- Four of these raise a robot's load platform by 60 mm in half a turn: 800 a year.
- Shaft: 25 mm, with a key 8 wide and 20 long that stands 3 mm proud. A 32 mm cap, 8 thick, clamps the crank from outside against a spacer.
- Link pin: 16 mm, pressed in from the outer face, parallel to the shaft. The link's middle runs 16 mm outside that face.
- At the top of travel the link can press with 7.2 kN straight toward the shaft's axis. In mid-stroke it gives up to 160 N m of torque.
- A floor plate lies 51 mm below the shaft's axis, and the crank sweeps past it. The two front cranks also swing toward an upright bulkhead, whose face stands 49 mm from their shaft's axis.
- Slow, intermittent turning in a dusty hall, without upkeep.

A 60 mm stroke from half a turn means a 30 mm throw. The pin is overhung, so its bore decides the thickness. Chamfers and a 1 mm recess leave 17 mm of seat, so the edge pressure is 6 × 7,200 × 25/(16 × 17²) + 26 = 260 MPa. In a 12 mm plate, with 9 mm of seat, it would be about 750, above the yield of S355. I take 20 mm.

The key sees 160 N m/12.5 mm = 12.8 kN on 20 × 3 mm, or 213 MPa, which S355 also bears.

The outline is two rounds joined by tangents, 24 mm radius at the shaft and 16 at the pin. It reaches 46 mm from the axis and clears the floor plate by 5 and the bulkhead by 3. The keyway points away from the pin: there it leaves 7.7 mm of wall, and between the bores only 6.2 would remain.

The blank is laser-cut, both bores are reamed in one set-up to keep them parallel, and the keyway is broached. Zinc keeps off rust.

The model, in build123d:

```python
"""Crank."""

import math
from build123d import *

STROKE = 60
THROW = STROKE / 2
SHAFT_D = 25
CRANK_T = 20
CRANK_R = 24
EYE_R = 16
KEY_W = 8
KEY_HUB = 3.3
LINK_PIN_D = 16
LEAD = 0.5  # lead-in chamfer
DOWN = (Align.CENTER, Align.CENTER, Align.MAX)
X = Vector(1, 0, 0)
Z = Vector(0, 0, 1)


def polar(r, degrees):
    return r * math.cos(math.radians(degrees)), r * math.sin(math.radians(degrees))


def face_at(x, y, z, out, along=None):
    """A place whose z points along out."""
    return Plane((x, y, z), along or (Z if abs(out.X) > 0.9 else X), out).location


def bore(d, depth, lead=0):
    """A hole down from each current location."""
    Cylinder(d / 2, depth, align=DOWN, mode=Mode.SUBTRACT)
    if lead:
        Cone(d / 2, d / 2 + lead, lead, align=DOWN, mode=Mode.SUBTRACT)


def lever(r0, r1, length):
    """Two eyes joined by tangents; the second lies at +x."""
    lean = math.degrees(math.acos((r0 - r1) / length))
    (x0, y0), (x1, y1) = polar(r0, lean), polar(r1, lean)
    with BuildSketch() as outline:
        with BuildLine():
            ThreePointArc((x0, y0), (-r0, 0), (x0, -y0))
            Line((x0, -y0), (length + x1, -y1))
            ThreePointArc((length + x1, -y1), (length + r1, 0), (length + x1, y1))
            Line((length + x1, y1), (x0, y0))
        make_face()
    return outline.sketch


def keyway(d, width, depth, length, turn=0):
    """Cuts a hub's keyway toward +x."""
    with Locations(Rot(0, 0, turn)):
        Box(d / 2 + depth, width, length, align=(Align.MIN, Align.CENTER, Align.MIN), mode=Mode.SUBTRACT)


def crank_blank():
    return Rot(0, 0, 180) * lever(CRANK_R, EYE_R, THROW)


with BuildPart() as crank:
    extrude(crank_blank(), amount=CRANK_T, dir=Z)
    with Locations(face_at(0, 0, 0, -Z)):
        bore(SHAFT_D, CRANK_T, LEAD)
    with Locations((-THROW, 0, CRANK_T)):
        bore(LINK_PIN_D, CRANK_T, LEAD)
    keyway(SHAFT_D, KEY_W, KEY_HUB, CRANK_T)

result = crank.part
```
